Welders put their tools down on the work unless there is somewhere better, so we want a holder across the front legs of the table. Make 20,000 a year.

The legs are 30 mm wide, 566 mm between centres, and lean back 25° from vertical. Each has one M5 threaded insert in the middle of its outer face, at the same height, with a head 1 mm proud. The space between the legs is 536 mm wide and free for at least 45 mm behind their outer faces. Nothing should stick out in front, where knees go.

It holds four tools with handles up to 13 mm thick, four up to 18 mm, and one flat tool of 35 x 8 mm. They hang upright, about 45 N in total. Spatter and dust fall on it.

The tools need a level surface to hang through, while the legs offer a face that leans 25°. One sheet with a single 65° bend gives both. Its 22 mm face screws to the legs through 5.5 mm holes at 566 mm centres, and its 34 mm shelf reaches inward, away from the knees. The shelf is 532 mm long, which leaves 2 mm at each leg.

Holes of 15 and 20 mm and a 40 x 10 mm slot give the handles room. They stand at 40 mm pitch, apart from the wider step beside the slot.

DC01 of 1.2 mm is enough. The tools hang within the middle 350 mm, and at worst all 45 N act at mid-length: 45 x 566/4 = 6,370 N mm. The leaning 22 mm face alone, which the shelf keeps from bending sideways, has a section modulus of 1.2 x 22² x cos 25°/6 = 88 mm³. It sees 6,370/88 = 72 MPa, about half of the 140 MPa at which the softest DC01 yields, and the shelf adds stiffness. It is pierced and blanked in one stroke, bent on a brake and powder coated.

The part in CadQuery (millimetres):

```python
"""Rack. Lies face down; the shelf is level when the table stands."""

import math

import cadquery as cq

CORNER_R, NOTCH_R = 3, 1
RACK_T = 1.2
M5_HOLE = 5.5
SIDE_X = 283
LEAN = 25
RACK_L, RACK_H, SHELF_L, SHELF_D = 585, 22, 532, 34
RACK_HOLES, RACK_SLOT = ((55, 15), (95, 15), (135, 20), (175, 20)), (40, 10)

SHELF_Y = RACK_H / 2 + NOTCH_R
BEND_ANGLE = 90 - LEAN
BEND_AXIS = 2 * RACK_T  # height of the bend's axis: sheet plus inner radius

# Face, with a short step up to the bend
face = (
    cq.Workplane("XY")
    .rect(RACK_L, RACK_H)
    .extrude(RACK_T)
    .edges("|Z")
    .fillet(1)
    .union(cq.Workplane("XY").center(0, SHELF_Y / 2).rect(SHELF_L, SHELF_Y).extrude(RACK_T))
    .edges("|Z")
    .edges(
        cq.selectors.BoxSelector(
            (-SHELF_L / 2 - 0.5, RACK_H / 2 - 0.5, 0),
            (SHELF_L / 2 + 0.5, RACK_H / 2 + 0.5, RACK_T),
        )
    )
    .fillet(0.8)
)
face = face.cut(
    cq.Workplane("XY").rarray(2 * SIDE_X, 1, 2, 1).circle(M5_HOLE / 2).extrude(RACK_T)
)

# Bend
bend = (
    cq.Workplane("XZ", origin=(0, SHELF_Y, 0))
    .center(0, RACK_T / 2)
    .rect(SHELF_L, RACK_T)
    .revolve(BEND_ANGLE, (0, BEND_AXIS - RACK_T / 2, 0), (1, BEND_AXIS - RACK_T / 2, 0))
)

# Shelf, from the end of the bend
sin_a, cos_a = math.sin(math.radians(BEND_ANGLE)), math.cos(math.radians(BEND_ANGLE))
shelf_plane = cq.Plane(
    origin=(0, SHELF_Y + BEND_AXIS * sin_a, BEND_AXIS * (1 - cos_a)),
    xDir=(1, 0, 0),
    normal=(0, -sin_a, cos_a),
)
shelf = (
    cq.Workplane(shelf_plane)
    .moveTo(-SHELF_L / 2, 0)
    .lineTo(-SHELF_L / 2, SHELF_D - CORNER_R)
    .tangentArcPoint((CORNER_R, CORNER_R))
    .lineTo(SHELF_L / 2 - CORNER_R, SHELF_D)
    .tangentArcPoint((CORNER_R, -CORNER_R))
    .lineTo(SHELF_L / 2, 0)
    .close()
    .extrude(RACK_T)
    .pushPoints([(0, SHELF_D / 2)])
    .slot2D(*RACK_SLOT)
    .cutBlind(RACK_T)
)
for x, d in RACK_HOLES:
    shelf = (
        shelf.pushPoints([(-x, SHELF_D / 2), (x, SHELF_D / 2)])
        .circle(d / 2)
        .cutBlind(RACK_T)
    )

result = face.union(bend).union(shelf)
```
